Something has to close the top of a folding propeller's hub and tie its two blade pins together.

The pins are steel, 5.97 mm across, and stand 11 mm either side of the shaft's axis. Take the top of the spring washers round them as datum. The pins end 1.3 mm above it, and each has an M3 thread in its end. The washers are 12 mm across and push up with 20 N each; they need a flat face.

Each blade pulls its pin outward, and about 410 N of that arrives at the pin's upper end. The screws must not carry it. The whole turns at up to 6,200 rpm, close to fingers and grass, so nothing should stand up from the top. It comes off whenever a blade is changed. 600 a year.

The two outward pulls are equal and opposite, so one solid disc can cancel them in itself. It is turned from 6061 and milled from both sides.

Pockets below, 6.00 mm across and 1.3 mm deep, fit over the pins with 0.03 mm of play and take the pull directly. The bearing pressure is 410/(6 x 1.3) = 53 MPa, well within this alloy. The screws only hold the cap down.

At 37 mm across, its flat underside covers the washers, which reach 17 mm from the axis. The disc is 4.5 mm thick. Counterbores above, 6.5 mm across and 1.7 mm deep, sink M3 button heads, and 1.5 mm of metal stays between counterbore and pocket. The upper rim is rounded to 3 mm, so no sharp edge turns at the top. Two screws release both blades.

The part in FreeCAD (millimetres):

```python
"""Hub cap."""

import FreeCAD as App
import Part
from FreeCAD import Vector

M3_CLEAR = 3.4
BLADE_PIVOT = 11
BUSH_D = 6
BUSH_PILOT = 1.3
CAP_D, CAP_T, CAP_CROWN, CAP_RECESS_D, CAP_RECESS = 37, 4.5, 3, 6.5, 1.7

cap = Part.makeCylinder(CAP_D / 2, CAP_T)
cap = cap.makeFillet(CAP_CROWN, [e for e in cap.Edges if e.CenterOfMass.z > CAP_T - 0.01])
for x in (-BLADE_PIVOT, BLADE_PIVOT):
    cap = cap.cut(Part.makeCylinder(M3_CLEAR / 2, CAP_T + 2, Vector(x, 0, -1)))
    cap = cap.cut(Part.makeCylinder(CAP_RECESS_D / 2, CAP_RECESS + 1, Vector(x, 0, CAP_T - CAP_RECESS)))
    cap = cap.cut(Part.makeCylinder(BUSH_D / 2, BUSH_PILOT + 1, Vector(x, 0, -1)))

result = cap
Part.show(result)
```
